- What it does: covers the right hip joint and the upper thigh link of a walking exoskeleton, so that clothes and fingers stay out. It bears knocks, but no leg load.
- Datum: hip pivot; y up, z outward from the fixed drum's face. The cover turns with the link.
- Link hub: 38 mm diameter, face at z = 6, with M3 threads at x = ±15. An 18 mm sleeve stands in its middle.
- Link: 35 mm wide, widening to 43 mm near y = −110, and ending at y = −164. Outer face at z = 5, and at z = 4 below y = −119.
- Length button at y = −137: an 11.5 mm boss up to z = 6, where a 16 mm shim clamps the cover.
- A trim ring sits on top at z = 15. Its outline is a rounded triangle, apex up: corners 47 mm and sides 39.5 mm from the pivot. Its spigot lies 1.85 mm inside that outline.
- Sweat, rain. 100 a year.

The shape joins a triangular crown to a long, slim tail, with hollows on the inside and curved faces outside. Sintered PA12 makes it in one piece without a mould, which suits 100 a year. Paint closes the surface.

The shell begins at z = 2, so it clears the fixed drum as it turns. It runs from 55 mm above the pivot to 168 mm below, past the link's end, and the tail is about 50 mm wide over the 43 mm link. Its outer face is at 7 mm and its underside at 5.3 mm, just off the link.

Two screws hold the crown on a pad on the hub. The pad is cored to a 10 mm bar beneath them, to keep the walls even. At the button the tail is thickened down to the link, so the shim clamps solid material. The crown's 1.6 mm rim takes the trim ring's spigot. A shallow panel and a 9 mm slot run down the tail.

The part in CadQuery (millimetres):

```python
"""Right hip cover."""

import math
import cadquery as cq

LINK_Z = 1
HUB_TOP = 6
HUB_D = 39
HIP_LINK_L = 164
SLIDE_T = 3
BUTTON_Y = -137
BUTTON_BOSS = 11.5
SHIM_D = 16
BAR_W = 30
TRI_CORNER, TRI_REACH, TRI_SIDE = 22, 25, 39.5  # the rounded triangle: radius of its corners, distance of their centres from the pivot, and that of the sides
COVER_Z, COVER_FACE, COVER_TOP, COVER_WALL, COVER_PAD, COVER_SCREW_X = 2, 7, 15, 1.6, 10, 15
COVER_OUTLINE = [(-25, -168), (-27, -125), (-26.5, -95), (-23.5, -66), (-30, -47), (-43, -31), (-48, -12), (-42, 11), (-28, 35), (-14, 50), (0, 55),
                 (14, 50), (28, 35), (42, 11), (48, -12), (43, -36), (34, -66), (28.5, -101), (26, -130), (25, -168)]
COVER_SLOT, COVER_PANEL = (9, -93), (22, -80)  # width, and where it begins
COVER_CORE, PAD_BAR = [(0.9, HUB_TOP + 2), (0.4, COVER_PAD), (-1.1, COVER_TOP - 1)], 10  # the hip cover is cored to an even wall, and its pad to a bar under the screws
SLEEVE_FOOT = 18
CLEAR = {2.5: 2.9, 3: 3.4, 5: 5.5, 6: 6.6}


def polar(r, angle):
    """A point round the pivot, its angle counted from +y."""
    a = math.radians(angle)
    return cq.Vector(-r * math.sin(a), r * math.cos(a), 0)


def level(z):
    return cq.Workplane("XY", origin=(0, 0, z))


def triangle(grow=0.0, z=0.0):
    """The trim ring's outline, or one larger by grow, at height z."""
    inner = TRI_SIDE - TRI_CORNER
    far = (TRI_REACH ** 2 - inner ** 2) / (2 * inner - TRI_REACH)  # from the pivot to the centre of a side

    def corner_end(angle, centre_angle):
        corner = polar(TRI_REACH, angle)
        return corner + (corner - polar(far, centre_angle)).normalized() * (TRI_CORNER + grow)

    start = corner_end(0, 120)
    outline = level(z).moveTo(start.x, start.y)
    for angle in (0, 120, 240):
        leaves = corner_end(angle, angle + 240)
        comes = corner_end(angle + 120, angle + 240)
        outline = (
            outline
            .threePointArc(polar(TRI_REACH + TRI_CORNER + grow, angle).toTuple()[:2], leaves.toTuple()[:2])
            .threePointArc(polar(TRI_SIDE + grow, angle + 60).toTuple()[:2], comes.toTuple()[:2])
        )
    return outline.close()


def tiers(rows):
    """A smooth body through triangles, each as (how much larger than the trim ring, z)."""
    return cq.Workplane(obj=cq.Solid.makeLoft([triangle(grow, z).val() for grow, z in rows]))


def cover_pad():
    """Where a cover is screwed to its link's hub."""
    return level(HUB_TOP).circle(HUB_D / 2).extrude(COVER_PAD - HUB_TOP)


def cover_holes():
    return (
        cq.Workplane("XY")
        .circle(SLEEVE_FOOT / 2 + 0.3)
        .pushPoints([(-COVER_SCREW_X, 0), (COVER_SCREW_X, 0)])
        .circle(CLEAR[3] / 2)
        .extrude(COVER_TOP)
    )


def hip_cover_outline(inward=0.0, z=0.0):
    """The cover's outline, or one smaller by inward, at height z, with its two tail corners rounded."""
    edge = cq.Edge.makeSpline([cq.Vector(x, y, 0) for x, y in COVER_OUTLINE])
    points = []
    for k in range(41):
        p, t = edge.positionAt(k / 40), edge.tangentAt(k / 40)
        points.append(cq.Vector(p.x + t.y * inward, p.y - t.x * inward, 0))
    tail = COVER_OUTLINE[0][1] + inward
    points[0] = cq.Vector(points[0].x, tail, 0)
    points[-1] = cq.Vector(points[-1].x, tail, 0)
    side = cq.Edge.makeSpline(points)
    radius = 6 - inward

    def corner_centre(d):
        t = side.tangentAt(d)
        return side.positionAt(d) + cq.Vector(t.y, -t.x, 0) * radius

    def corner(low, high):
        """Where on the side the rounding of a tail corner ends, and the centre of the rounding."""
        for _ in range(50):
            middle = (low + high) / 2
            if corner_centre(middle).y < tail + radius:
                low = middle
            else:
                high = middle
        return low, corner_centre(low)

    def rounding(end, centre):
        foot = cq.Vector(centre.x, tail, 0)
        middle = centre + ((end - centre) + (foot - centre)).normalized() * radius
        return cq.Edge.makeThreePointArc(end, middle, foot), foot

    first, left = corner(0.0, 0.1)
    last, right = corner(1.0, 0.9)
    side = side.trim(side.paramAt(first), side.paramAt(last))
    left_arc, left_foot = rounding(side.startPoint(), left)
    right_arc, right_foot = rounding(side.endPoint(), right)
    wire = cq.Wire.assembleEdges([side, right_arc, cq.Edge.makeLine(right_foot, left_foot), left_arc])
    return level(z).newObject([wire.translate(cq.Vector(0, 0, z))]).toPending()


def make_right_hip_cover():
    cover = (
        hip_cover_outline(z=COVER_Z)
        .extrude(COVER_FACE - COVER_Z)
        .faces(">Z").edges().fillet(2.5)
        .union(tiers([(2.8, COVER_FACE - 2), (2, COVER_PAD), (0, COVER_TOP)]))
    )
    cover = (
        cover
        .cut(hip_cover_outline(COVER_WALL + 0.2).extrude(COVER_FACE - COVER_WALL - 0.1))
        .cut(triangle(COVER_CORE[0][0]).extrude(HUB_TOP + 0.4))
        .union(cover_pad())
        .cut(triangle(-COVER_WALL, HUB_TOP + 2).extrude(COVER_TOP))
        .cut(tiers(COVER_CORE))
        .union(level(HUB_TOP).slot2D(HUB_D, PAD_BAR).extrude(COVER_PAD - HUB_TOP))
        .cut(cover_holes())
    )

    # the tail rests on the link
    rest = level(LINK_Z + SLIDE_T).center(0, BUTTON_Y).rect(BAR_W, BAR_W).extrude(HUB_TOP - LINK_Z - SLIDE_T)
    shim = level(HUB_TOP).center(0, BUTTON_Y).circle(SHIM_D / 2 + 0.3).extrude(COVER_FACE)
    panel = (
        level(COVER_FACE - 0.5)
        .center(0, COVER_PANEL[1] - HIP_LINK_L / 2)
        .slot2D(HIP_LINK_L, COVER_PANEL[0], 90)
        .extrude(1)
    )
    slot = (
        level(LINK_Z + SLIDE_T)
        .center(0, COVER_SLOT[1] - HIP_LINK_L / 2)
        .rect(COVER_SLOT[0], HIP_LINK_L)
        .extrude(COVER_FACE)
    )
    button = level(LINK_Z + SLIDE_T).center(0, BUTTON_Y).circle(BUTTON_BOSS / 2 + 0.3).extrude(COVER_FACE)
    return cover.union(rest).cut(shim).cut(panel).cut(slot.union(button))


result = make_right_hip_cover()
```
